When a prosthetic hand makes a fist, the carried handle rests on the inside of each finger's steel drive link. The link needs a soft, grippy face there.

Origin at the knuckle axis: y to the back of the hand, z to the fingertip.
- The link's palm-side face lies at about y = -11 from z = 0 to 13. The link is 8 mm wide up to z = 3.8, then narrows through 2 mm fillets to a shank of 3.8 mm.
- The link swings 96° between the walls of a finger segment 10.6 mm apart.
- Toward the palm there is room to y = -17.

A 20 kg load puts 49 N on each face; one alone may see 300 N at rest. Handles pull along the finger and sideways, and must not peel the face off. Wet hands, -25 to +50 °C. Make 480 a year.

The pad is moulded in rubber, for grip and because it has to wrap a steel shape it cannot be screwed to.

A flat pad on a 3.8 mm shank would have almost no bonding area and would peel at its edges. So the pad has a body, 9.6 mm wide, with a cavity that matches the link and leaves 2.9 mm of rubber on each side of the shank. It pushes on from the palm side and is then bonded. The link's widening fork stops it toward the knuckle, and the cheeks take the sideways pull. Toward the fingertip the bond holds it, with about 90 mm² on each side of the shank: even a pull of 300 N shears that with only 300/(2 × 90) = 1.7 MPa, which a sound bond of rubber to primed steel holds.

The gripping face is 10.2 mm wide, 0.2 mm clear of each wall, and about 12 mm long. The steel behind it is narrower, 8 mm up to z = 3.8 and 3.8 mm above, so 300 N press the rubber against it with 300/(8 × 3.8 + 3.8 × 8.2) = 4.9 MPa. A rubber of 60 to 70 Shore A gives by a third to a half under that, and bears it at rest. It stands about 4 mm in front of the steel, enough to give round a handle. Five cross beads, 1.5 mm in diameter, stand slightly proud and resist slip along the finger. Each side has three shallow curved grooves, and the outer edges are rounded by 0.9 mm.

The model, in CadQuery:

```python
"""Finger pad."""

import cadquery as cq

LINK_HALF = 1.9
FORK_HALF = 4
FORK_TOP = 3.8
FORK_FILLET = 2
LINK_SIDE = [(9, -2), (9, 20), (-9, 20), (-9, 14.2), (-11.6, 13.2), (-11.5, 12.5), (-10.6, 9, 6), (-11.1, 3), (-11.1, -2)]
PAD_BODY, PAD_BODY_HALF = [(-5.2, 1.6), (-2.8, 4.8), (-2, 12), (-3.2, 16.6), (-5.6, 16.4), (-8.2, 13.6), (-10.4, 12.2), (-11.6, 4)], 4.8
PAD_FACE, PAD_FACE_HALF = [(-6, 1.2), (-12.4, -0.1, 2), (-14.6, 2.6, 3), (-15.1, 8, 6), (-14, 11.8, 1.6), (-10.6, 12, 1.5), (-7.4, 7), (-5.6, 4.2)], 5.1
PAD_BEADS = [(-14.2, 2.9), (-14.45, 4.7), (-14.6, 6.5), (-14.5, 8.3), (-14.1, 10.1)]


def profile(points):
    """A sketch through points: (u, v) is a corner, (u, v, r) a rounded one."""
    corners = [p[:2] for p in points]
    sketch = cq.Sketch().polygon([*corners, corners[0]])
    for u, v, r in (p for p in points if len(p) == 3):
        sketch = sketch.reset().vertices(cq.selectors.NearestToPointSelector((u, v, 0))).fillet(r)
    return sketch.reset()


def across(points, half):
    """A side view (y, z) drawn out along x, to half on each side."""
    return cq.Workplane("YZ", origin=(-half, 0, 0)).placeSketch(profile(points)).extrude(2 * half)


def arc_slot(plane, points, width):
    """The outline of a round-ended slot along the arc through three points."""
    start, middle, end = (cq.Vector(*p) for p in points)
    arc = cq.Edge.makeThreePointArc(start, middle, end)
    center = arc.arcCenter()
    r = width / 2

    def beside(p, offset):
        q = p + (p - center).normalized() * offset
        return q.x, q.y

    def beyond(p, tangent):
        q = p + tangent.normalized() * r
        return q.x, q.y

    return (
        plane.moveTo(*beside(start, r))
        .threePointArc(beside(middle, r), beside(end, r))
        .threePointArc(beyond(end, arc.tangentAt(1)), beside(end, -r))
        .threePointArc(beside(middle, -r), beside(start, -r))
        .threePointArc(beyond(start, arc.tangentAt(0) * -1), beside(start, r))
        .close()
    )


def finger_pad_body():
    body = (
        across(PAD_FACE, PAD_FACE_HALF)
        .faces("|X")
        .edges()
        .filter(lambda edge: edge.Center().y < -9)
        .fillet(0.9)
    )
    body = body.union(across(PAD_BODY, PAD_BODY_HALF))
    body = body.union(cq.Workplane("YZ", origin=(-4, 0, 0)).pushPoints(PAD_BEADS).circle(1.5 / 2).extrude(8))
    for way in (-1, 1):
        for k in range(3):
            points = [(-12.4 + 1.5 * k, 2.6), (-12.6 + 1.55 * k, 6 - 0.8 * k), (-11.8 + 1.4 * k, 9.6 - 1.7 * k)]
            side = cq.Workplane("YZ", origin=(way * PAD_FACE_HALF, 0, 0))
            body = body.cut(arc_slot(side, points, 0.6).extrude(-way * 0.3))
    return body


def finger_pad_room():
    """What the link takes of the pad; it is open toward the back."""
    # the link from the front: its fork, and the fillets up to its shank
    right = [(FORK_HALF, -15), (FORK_HALF, FORK_TOP), (LINK_HALF, FORK_TOP, FORK_FILLET), (LINK_HALF, 30)]
    left = [(-x, *rest) for x, *rest in right[::-1]]
    widths = cq.Workplane("XZ", origin=(0, 8, 0)).placeSketch(profile([*right, *left])).extrude(23)
    return across(LINK_SIDE, 9).intersect(widths)


result = finger_pad_body().cut(finger_pad_room())
```
